Two ball bearings carry a robot's neck. A spacer is wanted between their inner rings.

- Bearings: 25 × 37 × 7 mm, inner rings 28.8 mm outside. An outer spacer, 26 mm long and 33.6 mm in bore, already sets the outer rings apart. It is 36.8 mm outside and lies loose in the housing's 37 mm bore.
- Datum: the upper face of the lower bearing. The upper bearing starts 26 mm above it.
- Assembly: bearings and both spacers go into the housing first. Then the 25 mm shaft is pressed in from above, through the upper ring, this piece and the lower ring. Its tip has a 0.5 mm chamfer.
- The press load, up to 2 kN, must pass from inner ring to inner ring and never through the balls.
- Until the shaft arrives, nothing else holds the piece in line.
- 150 a year.

The spacer backs the upper inner ring while the shaft is pressed through, so it must be exactly as long as the outer one. It is turned from 6061-T6 tube and faced to that piece's length, 26 mm. It hands the load on to the lower inner ring, which must stand on a press sleeve of the same bore and outside as this piece's ends; otherwise the load leaves through the lower balls. The shaft comes out 33 mm below that ring, so the sleeve must be longer than that.

Its ends are 28.4 mm outside, so they touch only the inner rings. The bore is 25.1 mm, free of the shaft. The upper end has a 0.5 mm chamfer in the bore, which leaves about 98 mm² of face; 2 kN on that is 20 MPa.

A loose tube could sit off centre and catch the shaft. A collar round the middle, 33.2 mm across and 6 wide, therefore centres it in the outer spacer's 33.6 mm bore. That leaves 0.2 mm of play, and the outer spacer can itself shift by 0.1 mm in the housing, so the piece can be off by 0.3 mm at most, which the chamfers gather in. Once the shaft is in, the collar turns free.

CAD program (FreeCAD, mm):

```python
"""Inner spacer. z = 0 is the lower face of the lower bearing, 7 mm below the brief's datum."""

import FreeCAD as App
import Part
from FreeCAD import Vector

INNER_SPACER_PROFILE = [(12.55, 7), (14.2, 7), (14.2, 17), (16.6, 17), (16.6, 23), (14.2, 23), (14.2, 33), (13.05, 33), (12.55, 32.5)]  # it backs the upper inner ring while the shaft is pressed in


def outline(points):
    corners = [Vector(r, 0, z) for r, z in points]
    return Part.Face(Part.makePolygon(corners + corners[:1]))


def turned(profile):
    """A half section (radius, z) revolved about z."""
    return outline(profile).revolve(Vector(0, 0, 0), Vector(0, 0, 1), 360)


spacer = turned(INNER_SPACER_PROFILE)

result = spacer
Part.show(result)
```
